A welder leads a robot by this grip, which sits between tool flange and torch holder and carries a control panel. Distances run from the flange face. The flange is ISO 9409-1-50-4-M6: Ø31.5 centre, M6 on Ø50 at 45°, Ø6 pin hole at 180°. At 0° the panel seals on a plane 19 mm off the axis, from 15.5 to 140, 76 mm wide narrowing to 66. Its screws are M2.5 at 19.5 (±33) and 94 (±31), and M2 at 136 (±30). Its board, 51 wide from 44 to 134, reaches 6.3 mm behind that plane. At both ends the panel has a wall, 35 mm in radius, that closes the bore on foam in a 1 mm gap. The holder, at most 170 out, has a Ø61.96 spigot and six M4 on Ø69, the first at 39°. A Ø5 lead enters at 90°, 26 out, in a rubber bush for a Ø8 hole. Loads are 50 N at 212 mm and a 150 N pull. 300 a year.

Most of this part is round, so it is turned and bored from 6061 bar, then milled for the panel. It is 152 mm long without its 4 mm pilot, Ø88 at the flange and Ø76 at the far end, following the panel's taper.

The Ø62 bore seats the holder's spigot and leaves room for the lead. An 8 mm floor takes the M6 screws from inside, and a Ø31.46 pilot centres the grip on the flange.

A flat 19 mm off the axis opens the bore. A pocket 53 mm wide and 10 mm deep makes room for the board and leaves a sealing land on both sides. With the pull at the far end, the loads bend the grip with 50 × 0.212 + 150 × 0.152 = 33 N·m. A closed Ø76/62 ring would see 33,000 / 24,000 = 1.4 MPa. Cut open at the flat, it keeps about 9,000 mm³ and sees 33,000 / 9,000 = 3.7 MPa, where 6061-T6 yields at about 240, so opening one side costs stiffness rather than safety.

The M4 threads are the tight spot: in the 7 mm wall they keep 1.5 mm of metal on each side.

The part in build123d (millimetres):

```python
"""Handle."""

import math
from build123d import *

TIGHT = -0.02
ISO_PCD, ISO_CENTRE, ISO_PIN = 50, 31.5, 6  # ISO 9409-1-50-4-M6; centre and pin hole are H7, and the pin is fast in the tool
HANDLE_D, HANDLE_LOW_D, HANDLE_L, HANDLE_TAPER = 88, 76, 152, (84, 102)
HANDLE_BORE, HANDLE_WALL, HANDLE_PCD = 62, 8, 69
FLAT_X, FLAT_FROM, FLAT_TO = 19, 14.5, 141
POCKET_W, POCKET_FROM, POCKET_TO, POCKET_DEPTH, POCKET_R = 53, 38, 137, 10, 3.2
LEAD_HOLE_Z = 26
LEAD_HOLE_D = 8
FACE_SCREWS = [(z, side * y, m) for z, y, m in ((19.5, 33, 2.5), (94, 31, 2.5), (136, 30, 2)) for side in (1, -1)]  # the last pair presses the gasket's lower end
FACE_THREAD = {2.5: 6, 2: 4}
BRACKET_TURN = 9
FLAT_PLANE = Plane((FLAT_X, 0, 0), (0, 0, -1), (1, 0, 0))
PITCH = {2: 0.4, 2.5: 0.45, 3: 0.5, 4: 0.7, 5: 0.8, 6: 1, 8: 1.25, 16: 2}
CLEAR = {2: 2.2, 2.5: 2.9, 3: 3.4, 4: 4.5, 5: 5.5, 6: 6.6, 8: 9}


def circle_of(pcd, count, start=0):
    return [(pcd / 2 * math.cos(a), pcd / 2 * math.sin(a)) for a in (math.radians(start + k * 360 / count) for k in range(count))]


def radial(r, z, count, start=0):
    """Places round the Z axis, each with its own z pointing outward."""
    return [Rot(0, 0, start + k * 360 / count) * Pos(r, 0, z) * Rot(0, 90, 0) for k in range(count)]


def broken(points):
    """The corners of a profile; a third number chamfers that corner."""
    out = []
    for before, p, after in zip([points[-1], *points], points, [*points[1:], points[0]]):
        here = Vector(p[0], p[1])
        ends = [here + (Vector(q[0], q[1]) - here).normalized() * p[2] for q in (before, after)] if len(p) > 2 else [here]
        out += [(v.X, v.Y) for v in ends]
    return out


def outline(points, plane=Plane.XY, radius=0):
    with BuildSketch() as sketch:
        add(Face(Wire.make_polygon(broken(points))))
        if radius:
            fillet(sketch.vertices(), radius)
    face = sketch.sketch.face()
    return plane * (face if face.normal_at().Z > 0 else -face)


def half(points):
    """A half section (radius, z), to revolve about Z."""
    return outline(points, Plane.XZ)


def turned(points):
    return Solid.revolve(half(points), 360, Axis.Z)


def drilled_depth(m, depth):
    return depth + 2 * PITCH[m]


def tapped(m, depth):
    """A blind thread from z = 0 downward, with its tap drill's hole below it."""
    core, deep = (m - PITCH[m]) / 2, drilled_depth(m, depth)
    return turned([(0, 0), (m / 2, 0), (m / 2, -depth), (core, -depth), (core, -deep), (0, -deep - 0.5 * core)])


def slab(x0, x1, y0, y1, z0, z1):
    return Solid.make_box(x1 - x0, y1 - y0, z1 - z0, Plane((x0, y0, z0)))


def rod(a, b, d):
    a, b = Vector(a), Vector(b)
    return Solid.make_cylinder(d / 2, (b - a).length, Plane(a, z_dir=b - a))


ISO_HOLES, ISO_PIN_AT = circle_of(ISO_PCD, 4, 45), (-ISO_PCD / 2, 0)
MOUNT_SCREWS = circle_of(HANDLE_PCD, 6, 30)


def handle_profile():
    pilot, top, low = ISO_CENTRE / 2 - 0.02, HANDLE_D / 2, HANDLE_LOW_D / 2
    return [(0, -4), (pilot, -4, 0.5), (pilot, 0), (top, 0, 0.5), (top, HANDLE_TAPER[0]), (low, HANDLE_TAPER[1]), (low, HANDLE_L, 0.5),
            (HANDLE_BORE / 2, HANDLE_L, 0.5), (HANDLE_BORE / 2, HANDLE_WALL), (0, HANDLE_WALL)]


HANDLE_LEAD = radial(HANDLE_D / 2, LEAD_HOLE_Z, 1, 90)[0]

with BuildPart() as part:
    revolve(half(handle_profile()), Axis.Z)
    add(slab(FLAT_X, HANDLE_D, -HANDLE_D, HANDLE_D, FLAT_FROM, FLAT_TO), mode=Mode.SUBTRACT)
    with BuildSketch(FLAT_PLANE):  # room for the key board
        with Locations((-(POCKET_FROM + POCKET_TO) / 2, 0)):
            RectangleRounded(POCKET_TO - POCKET_FROM, POCKET_W, POCKET_R)
    extrude(amount=-POCKET_DEPTH, mode=Mode.SUBTRACT)
    add([FLAT_PLANE.location * Pos(-z, y) * tapped(m, FACE_THREAD[m]) for z, y, m in FACE_SCREWS], mode=Mode.SUBTRACT)
    add([rod((x, y, 0), (x, y, HANDLE_WALL), CLEAR[6]) for x, y in ISO_HOLES] + [rod((*ISO_PIN_AT, 0), (*ISO_PIN_AT, HANDLE_WALL), ISO_PIN + TIGHT)], mode=Mode.SUBTRACT)
    add([Rot(0, 0, BRACKET_TURN) * Pos(x, y, HANDLE_L) * tapped(4, 7.2) for x, y in MOUNT_SCREWS], mode=Mode.SUBTRACT)
    with Locations(HANDLE_LEAD):
        Hole(LEAD_HOLE_D / 2, 15)

result = part.part
```
